Three treads of a pool ladder swing up out of children's reach on a pair of rails, and this is the left one, of which 20,000 are needed a year. Its datum is an M6 pivot bolt through the leg: the leg's boss ends 28 mm from the leg's middle plane and its tread seats 31 mm; the treads' ends lie 48 mm from that plane, 42 mm thick and tilted 14.5° to the rail, with screws 418, 709 and 1,000 mm down from the bolt, and a fixed tread 126 mm down must be passed. Lowered, the treads rest on the legs, so the rail bears only the section's 35 N or so; raised 167.5 to 170°, it must drop 40 mm on the bolt and lock against a catch on the leg, 8 mm high, whose flank, seen at 167.5°, runs 21 mm beside the bolt, on the side that faces the climber when the steps are down, from 22 to 53 mm away from it.

The rail carries no climber, so a slim hollow bar will do. It is blown in HDPE, 54 mm wide and about 28 mm thick, and runs to 1,046 mm below the pivot.

A slot 6.6 mm wide with 40 mm of travel lets the raised section drop. It is moulded right through, so the bolt bears on the head's whole 17 mm depth and not on two thin skins.

The key stands beside the slot: 13 x 26 mm and 8 mm high. After the drop it spans 26 to 52 mm from the bolt and, at 167.5°, lies 0.5 mm from the catch's flank, which blocks the turn.

Notches 43 mm wide, tilted 14.5°, hold the treads' ends square, so that one screw each is enough. The notch over the fixed tread is 1 mm deeper and passes it freely. At each screw the two skins are pressed into 5.5 mm of solid plastic under the head.

The part in FreeCAD (millimetres):

```python
"""Left swing rail."""

import FreeCAD as App
import Part
from FreeCAD import Vector
from math import atan2, cos, pi, radians, sin, tan

WALL = 3.5  # mean wall of every blown piece, whose corners come out thinner
DRAFT, GAP, BREAK = 2, 0.5, 3
CLEAR = 5.2
BOLT_HOLE = 6.6
FLOOD = 8
WELD = 5.5
LEAN = 14.5
LEG_Y = 260
COS = cos(radians(LEAN))
SIN = sin(radians(LEAN))
LEG_T = 40
SEAT_H = 11
PIVOT_U = 19
PIVOT_S = 1303
BOSS_H = 8
RISE, FIRST = 282, 298
LEVELS = [FIRST + RISE * k for k in range(4)]
TREAD_L = 616
TREAD_T = 42
LINE_W, LINE_DEPTH = 7, 4
RAIL_W, RAIL_L, HEAD_L, BLOCK_L, NOTCH_END, PAD_L = 54, 1046, 50, 95, 160, 72
HEAD_IN, RAIL_IN, RAIL_MID = LEG_T / 2 + BOSS_H + GAP, LEG_T / 2 + SEAT_H + GAP, 40
HEAD_OUT, RAIL_OUT, PAD_OUT, BLOCK_OUT, NOTCH_FLOOR = 45.5, 60, 64, 67, TREAD_L / 2 - LEG_Y
RAIL_STEPS = [PIVOT_S - (z - PIVOT_U * SIN) / COS for z in LEVELS[2::-1]]
DROP = 40
KEY_X = 14
KEY_W = 13
KEY_L = 26


def slope_of(angle):
    return tan(radians(angle))


# An outline is a list of arcs, counterclockwise and joined by straight lines.
# Each arc is (centre, radius, first angle, last angle); a hollow corner has a negative radius.


def rounded(points, radii):
    """A polygon with a radius at each corner."""
    corners = [Vector(x, y, 0) for x, y in points]
    outline = []
    for i, radius in enumerate(radii):
        before = corners[i] - corners[i - 1]
        after = corners[(i + 1) % len(corners)] - corners[i]
        start = atan2(before.y, before.x) - pi / 2
        turn = atan2(before.cross(after).z, before.dot(after))
        if turn < 0:
            radius = -radius
        reach = radius / cos(turn / 2)
        middle = start + turn / 2
        centre = corners[i] - Vector(reach * cos(middle), reach * sin(middle), 0)
        outline.append((centre, radius, start, start + turn))
    return outline


def rounded_rect(width, length, radius, x, y, angle=0):
    w, h = width / 2, length / 2
    turn = App.Rotation(Vector(0, 0, 1), angle)
    corners = [turn.multVec(Vector(a, b, 0)) for a, b in [(w, -h), (w, h), (-w, h), (-w, -h)]]
    return rounded([(c.x + x, c.y + y) for c in corners], [radius] * 4)


def long_slot(length, width, y):
    """A slot along Y, with its middle at y."""
    reach = (length - width) / 2
    return [(Vector(0, y + reach, 0), width / 2, 0, pi), (Vector(0, y - reach, 0), width / 2, pi, 2 * pi)]


def grown(outline, by):
    return [(centre, radius + by, start, end) for centre, radius, start, end in outline]


def drawn(outline, z):
    """The wire of an outline at level z."""
    if len(outline) == 1:
        centre, radius = outline[0][:2]
        return Part.Wire([Part.makeCircle(radius, centre + Vector(0, 0, z))])
    arcs = [
        [centre + Vector(radius * cos(a), radius * sin(a), z) for a in (start, (start + end) / 2, end)]
        for centre, radius, start, end in outline
    ]
    edges = []
    for arc, following in zip(arcs, arcs[1:] + arcs[:1]):
        edges.append(Part.Arc(*arc).toShape())
        edges.append(Part.LineSegment(arc[2], following[0]).toShape())
    return Part.Wire(edges)


def edges_at(shape, z):
    """The edges that lie at level z."""
    return [e for e in shape.Edges if abs(e.CenterOfMass.z - z) < 0.001]


def prism(outline, z, height, slope, radius=0):
    """A solid that narrows from level z over its height (negative: downward) to a round edge."""
    end = grown(outline, -abs(height) * slope_of(slope))
    part = Part.makeLoft([drawn(outline, z), drawn(end, z + height)], True, True)
    if radius > 0:
        part = part.makeFillet(radius, edges_at(part, z + height))
    return part


def slab(outline, thick, skin, slope=DRAFT):
    """A plate, drafted both ways from the parting plane."""
    middle = grown(outline, -skin / cos(radians(slope)))
    height = thick / 2 - skin
    return prism(middle, 0, height, slope).fuse(prism(middle, 0, -height, slope)).removeSplitter()


def bore(outline, thick, skin):
    """A cutter for an opening that both halves of the mould form."""
    return slab(grown(outline, skin), 2 * thick, 0, -1)


def pad(outline, z, height, skin, slope=DRAFT, root=1):
    """A drafted pad on the face at level z, rooted in it."""
    way = 1 if z > 0 else -1
    return prism(grown(outline, (skin + root) * slope_of(slope) - skin), z - way * (skin + root), way * (height + root), slope, skin / 3)


def dent(outline, z, depth, skin, slope=DRAFT, blend=1):
    """A cutter for a drafted recess in the face at level z, starting 10 above it."""
    way = 1 if z > 0 else -1
    return prism(grown(outline, skin / cos(radians(slope)) + 10 * slope_of(slope)), z + way * 10, -way * (10 + depth + skin), slope, blend * skin)


def rail_notches(skin):
    """Where the treads' ends lie. The first is deeper, to pass over the fixed tread."""
    face, depth = RAIL_IN - RAIL_MID, NOTCH_FLOOR - RAIL_IN
    first = rounded_rect(2 * RAIL_W, NOTCH_END - BLOCK_L, 4, 0, -(BLOCK_L + NOTCH_END) / 2)
    others = [rounded_rect(2 * RAIL_W, TREAD_T + 2 * GAP, 4, 0, -at, -LEAN) for at in RAIL_STEPS]
    lead_ins = [dent(grown(f, BREAK), face, BREAK + 1, skin, 45, 0) for f in [first] + others]
    return [dent(first, face, depth + 2 * GAP, skin, 1, 1.1)] + [dent(f, face, depth, skin, 1, 1.1) for f in others] + lead_ins


def rail_form(skin):
    """The left rail: its origin is on the pivot's axis, 40 mm out from the leg's middle plane, and Z points away from the leg."""
    ends = [NOTCH_END + 6] + [at + way * PAD_L / 2 for at in RAIL_STEPS for way in (-1, 1)][:-1]
    spans = list(zip(ends[::2], ends[1::2]))
    side = [(-RAIL_W, HEAD_OUT), (HEAD_L, HEAD_OUT), (HEAD_L + 6, BLOCK_OUT), (BLOCK_L - 4, BLOCK_OUT), (BLOCK_L + 2, PAD_OUT)]
    for start, end in spans:
        side += [(start, PAD_OUT), (start + 7, RAIL_OUT), (end - 7, RAIL_OUT), (end, PAD_OUT)]
    side += [(RAIL_L + 20, PAD_OUT), (RAIL_L + 20, RAIL_IN), (NOTCH_END - 10, RAIL_IN), (BLOCK_L + 10, HEAD_IN), (-RAIL_W, HEAD_IN)]
    profile = grown(rounded([(-at, z - RAIL_MID) for at, z in side], [7, 3] + [7] * (len(side) - 2)), -skin)
    outline = rounded(
        [(RAIL_W / 2, -RAIL_L), (RAIL_W / 2, RAIL_W / 2), (-RAIL_W / 2, RAIL_W / 2), (-RAIL_W / 2, -RAIL_L)],
        [9, 25, 25, 9],
    )
    key = rounded_rect(KEY_W, KEY_L, 5.5 if skin else 4, KEY_X, -1)
    slot = long_slot(DROP + BOLT_HOLE, BOLT_HOLE, -DROP / 2)  # moulded right through, so that the bolt bears on its whole depth
    grooves = [long_slot(end - start - 24, LINE_W, -(start + end) / 2) for start, end in spans]
    sink = dent([(Vector(0, 0, 0), 15 / 2, 0, 2 * pi)], PAD_OUT - RAIL_MID, PAD_OUT - NOTCH_FLOOR - WELD, skin, 10)

    # the profile's x runs along Y and its y along Z
    wire = drawn(profile, -RAIL_W)
    wire.Placement = App.Placement(Vector(0, 0, 0), App.Rotation(Vector(1, 1, 1), 120))
    section = Part.Face(wire).extrude(Vector(2 * RAIL_W, 0, 0))
    rail = slab(outline, BLOCK_OUT + 10, skin).common(section).removeSplitter()

    # the rims of the inner and outer faces, without the lines that run across them
    rims = []
    for edge in rail.Edges:
        a, b = edge.Vertexes[0].Point, edge.Vertexes[-1].Point
        if a.z * b.z > 1 and abs(a.x - b.x) < 40:
            rims.append(edge)
    rail = rail.makeFillet(5 - skin, rims)

    rail = rail.fuse(pad(key, HEAD_IN - RAIL_MID, BOSS_H, skin)).removeSplitter()
    if skin:
        root = HEAD_IN - RAIL_MID + skin
        around = App.BoundBox(
            KEY_X - KEY_W / 2, -1 - KEY_L / 2, root - 0.5,
            KEY_X + KEY_W / 2, -1 + KEY_L / 2, root + 0.5,
        )
        rail = rail.makeFillet(skin, [e for e in rail.Edges if around.isInside(e.CenterOfMass)])
    else:
        rail = rail.makeFillet(1, edges_at(rail, HEAD_IN - RAIL_MID - BOSS_H))

    for groove in grooves:
        rail = rail.cut(dent(groove, RAIL_OUT - RAIL_MID, LINE_DEPTH, skin, 15))
    for at in RAIL_STEPS:
        rail = rail.cut(sink.translated(Vector(0, -at, 0)))
    rail = rail.removeSplitter()
    if not skin:
        around = App.BoundBox(
            -10, -RAIL_L, RAIL_OUT - RAIL_MID - 0.1,
            10, 0, PAD_OUT - RAIL_MID + 0.1,
        )
        rail = rail.makeFillet(BREAK, [e for e in rail.Edges if around.isInside(e.BoundBox)])

    for cutter in [*rail_notches(skin), bore(slot, RAIL_MID, skin)]:
        rail = rail.cut(cutter).removeSplitter()
    return rail


outside, room = rail_form(0), rail_form(WALL)
screw_holes = [
    Part.makeCylinder(CLEAR / 2, 8 + 2, Vector(0, -at, NOTCH_FLOOR + WELD - RAIL_MID + 2), Vector(0, 0, -1))
    for at in RAIL_STEPS
]
flood_hole = Part.makeCylinder(FLOOD / 2, 6 + 2, Vector(0, -RAIL_L - 2, 0), Vector(0, 1, 0))

result = outside.cut(room)
for hole in screw_holes + [flood_hole]:
    result = result.cut(hole)
result = result.removeSplitter()
Part.show(result)
```
